When the ram of our press goes down, a gap opens between its top and the control box above, and closes again on the way up. Fingers must be kept out: no opening over 6 mm may remain.

Datum: the underside of the box's floor, z = 0, and the ram's axis. The ram's top moves between z = −3 and z = −33. A slit is milled into it from above, 4 mm wide and 28 deep, across its whole width, centred 15.5 mm in front of the axis. The guides on either side are 86 mm apart. The guard hangs from the box's floor, a 1.2 mm coated steel sheet, and must not touch the ram. It bears only a push from a hand. 600 a year.

An apron that dips into the slit closes the gap and takes up no space in front of the ram. It hangs 29 mm below the box. With the ram up, the slit's floor is at z = −31, so 2 mm remain under the apron; with the ram down, the opening is 4 mm.

The sheet is 1.2 mm DC01, which leaves 1.4 mm on each side in the slit. A width of 82 mm leaves 2 mm to each guide. One bend makes a flange that lies flat under the box's floor, over the ram's top, with 1.8 mm to spare. Three spot welds hold it there, so no screw heads stand in the ram's way, and it is powder-coated with the box. Laser and press brake need no tooling of their own.

The model, in build123d:

```python
"""Finger guard. Hangs from the box's floor into the ram's slit, and closes the gap that opens over the ram"""

from build123d import *

SLIT_Y = (-17.5, -13.5)
APRON_HALF = 41
APRON_DROP = 29
APRON_FLANGE = 16
SHEET_T = 1.2
X, Y, Z = (1, 0, 0), (0, 1, 0), (0, 0, 1)


def both(half, middle=0):
    return middle - half, middle + half


def pad(sketch, axis, span, mode=Mode.ADD):
    """Extrudes a sketch over a span of an axis."""
    plane = {X: Plane.YZ.offset(min(span)), Y: Plane.XZ.offset(-min(span)), Z: Plane.XY.offset(min(span))}[axis]
    extrude(plane * sketch, abs(span[1] - span[0]), dir=axis, mode=mode)


def folded(middle_line, t, radius=None):
    """The section of bent sheet about its middle line; the inner radius is one thickness unless given."""
    with BuildSketch() as sketch:
        with BuildLine():
            FilletPolyline(middle_line, radius=(radius or t) + t / 2)
        trace(line_width=t)
    return sketch.sketch


y, z = sum(SLIT_Y) / 2, -SHEET_T / 2
with BuildPart() as guard:
    pad(folded([(y, -APRON_DROP), (y, z), (y + APRON_FLANGE, z)], SHEET_T), X, both(APRON_HALF))

result = guard.part
```
